Round the lens of a small drone's camera goes a dark trim ring, which also holds the clear window. Its seat is a flat-bottomed recess 14 mm across and 1.1 mm deep, with a 7.2 mm hole in the middle. Two notches, 1.1 mm wide, cut through the recess's rim on opposite sides, down to 0.4 mm above the seat. The window is a disc of 9.4 x 0.5 mm that lies on the seat. The lens is 7 mm across, ends 0.3 mm below the seat, and must stay uncovered. Someone may press on the front with 20 N. The drone is used dry, at 5 to 35 °C, and 100,000 rings are needed a year.

The ring is moulded in black ABS and glued into the recess. At 13.8 mm across it has 0.1 mm of play all round. A moulding gate leaves a stub on the edge, and one of the rim's notches takes it, so the edge needs no trimming.

A pocket in the back, 9.6 mm across and 0.5 mm deep, holds the window flush with the seat. A push on the window then goes straight into the housing. On the ring itself, 20 N over about 77 mm² of seat is only 0.26 MPa.

The lip over the window is 0.5 mm thick at its edge and leaves 8 mm clear for the 7 mm lens. It flares outward in front. The ring is 1.4 mm high, so its rounded outer band stands 0.3 mm proud of the housing and takes scuffs before the window does.

The model, in build123d:

```python
"""Lens bezel. It is glued in with its gate, at +x, in the lower of the two notches in the recess's rim."""

from build123d import *

BEZEL_R = 6.9
WINDOW_R = 4.0
BEZEL_T = 1.4
WINDOW_T = 0.5


def outline(corners):
    """A face through (u, v) or (u, v, radius) corners."""
    with BuildSketch() as s:
        with BuildLine():
            Polyline(*[c[:2] for c in corners], close=True)
        make_face()
        for u, v, r in (c for c in corners if len(c) > 2 and c[2]):
            fillet(s.vertices().sort_by_distance((u, v, 0))[0], r)
    face = s.sketch.face()
    return face if face.normal_at().Z > 0 else -face


with BuildPart() as p:
    with BuildSketch(Plane.XZ):
        add(outline([(WINDOW_R + 0.8, 0), (BEZEL_R, 0), (BEZEL_R, BEZEL_T, 0.25), (BEZEL_R - 1, BEZEL_T), (BEZEL_R - 1.1, BEZEL_T - 0.15), (WINDOW_R + 0.7, BEZEL_T - 0.15), (WINDOW_R, BEZEL_T - 0.4), (WINDOW_R, WINDOW_T), (WINDOW_R + 0.8, WINDOW_T)]))
    revolve(axis=Axis.Z)

result = p.part
```
